Needed: 6,000 a year of the threaded core of a levelling foot. Two of them support the rear of a 7.4 kg balance, and each carries a finger wheel. Heights are above the bench with the foot in mid-position.

- Run in the base's M8 thread (pitch 1.25 mm), which reaches from 10 to 24 mm.
- Allow two turns each way from mid-position, 2.5 mm up or down.
- Hold a wheel with a 10 mm bore between 2.5 and 7 mm, and take about 40 N mm of torque from it (an estimate).
- Bear 73 N, the whole balance set down on one foot.
- Stay below the deck, whose underside is at 38 mm.
- Slide and turn on the bench without a sharp edge.
- Resist water and 70% ethanol.

The stud takes the weight straight to the bench, so the wheel round it carries only finger force. It is turned from 303 stainless bar, which stands up to the cleaning liquids.

The lower 7 mm is a plain shank of 10 mm diameter for the wheel, with a 2 mm rounding at the bottom edge. Its shoulder ends 3 mm below the base in mid-position, so 0.5 mm remains after two turns inward.

Above it is a 2.5 mm long relief of 6.2 mm diameter, just under the thread's root. It is the thinnest section and sees 73 / 30 = 2.4 MPa. The M8 thread runs up to 25 mm and keeps at least 12 mm engaged at both ends of the adjustment.

The shank has no knurl. At its 5 mm radius, 40 N mm needs 8 N of friction from the wheel, which is to be tested.

CAD program (FreeCAD, mm):

```python
"""Foot stud."""

import math

import FreeCAD as App
import Part
from FreeCAD import Vector

M8 = 8
FOOT_RADIUS = 5
ROUNDING = 2

# Half section (r, z), from the top of the rounding round to its bottom
STUD_PROFILE = [(FOOT_RADIUS, ROUNDING), (5, 7), (3.1, 7), (3.1, 9.5), (M8 / 2, 9.5), (M8 / 2, 25), (3, 26), (0, 26),
                (0, 0), (FOOT_RADIUS - ROUNDING, 0)]

points = [Vector(r, 0, z) for r, z in STUD_PROFILE]
diagonal = ROUNDING * math.sqrt(0.5)
middle = Vector(FOOT_RADIUS - ROUNDING + diagonal, 0, ROUNDING - diagonal)
rounding = Part.Arc(points[-1], middle, points[0]).toShape()

profile = Part.Wire(Part.makePolygon(points).Edges + [rounding])

result = Part.Face(profile).revolve(Vector(0, 0, 0), Vector(0, 0, 1), 360)
Part.show(result)
```
